When the clamp of a microscope carrier is loosened, the carrier can slide down its upright 31.93 mm pillar with some 40 N of weight, and a stop at the pillar's foot has to catch it. A slide on the carrier reaches 9 mm below the carrier's underside and must stay at least 10 mm above the base's top, yet the carrier must be able to come down to 40 mm above it; the underside is hollow apart from two ribs in front and a land behind, which start at the bore, 16 mm from the pillar's axis. The base's flat top ends 22.5 mm behind that axis, the stop goes on over the pillar's upper end, and 5,000 are needed a year, for indoor use and wiping with alcohol.

The height follows from the slide: 9 mm of overhang and 10 mm of clearance ask for at least 19 mm. I make the collar 21 mm high, which leaves 12 mm under the slide and stays well below the 40 mm limit.

The outside diameter is 44 mm. Its radius of 22 mm just stays on the flat of the base, and the top face, between its 0.5 mm chamfers, gives the ribs and the land a ring 5 mm wide to come down on.

The collar stands on the base, so the carrier's weight passes straight down through it. An M4 set screw only has to keep it from lifting or rattling. The wall is just under 6 mm thick, so a 5 mm long screw ends 1 mm below the surface. Its hole is 16 mm up.

The bore is 32.1 mm, an easy slip fit on the pillar. It is a plain ring, so I turn it from 6061 aluminium tube, cross-drill and tap it, and anodise it black.

CAD program (OpenSCAD, mm):

```openscad
// Collar.

$fn = 96;

COLLAR_D = 44;
COLLAR_BORE = 32.1;
COLLAR_H = 21;
COLLAR_SCREW_Z = 16;
COLLAR_SCREW_D = 4;
CHAMFER = 0.5;

// Wall section, chamfered at all four corners
module collar_profile() {
    ri = COLLAR_BORE / 2;
    ro = COLLAR_D / 2;
    polygon([
        [ri + CHAMFER, 0],
        [ro - CHAMFER, 0],
        [ro, CHAMFER],
        [ro, COLLAR_H - CHAMFER],
        [ro - CHAMFER, COLLAR_H],
        [ri + CHAMFER, COLLAR_H],
        [ri, COLLAR_H - CHAMFER],
        [ri, CHAMFER]
    ]);
}

module collar() {
    difference() {
        rotate_extrude() collar_profile();

        // Screw hole, through the -y wall only
        translate([0, 0, COLLAR_SCREW_Z])
            rotate([90, 0, 0])
                cylinder(d = COLLAR_SCREW_D, h = COLLAR_D);
    }
}

collar();
```
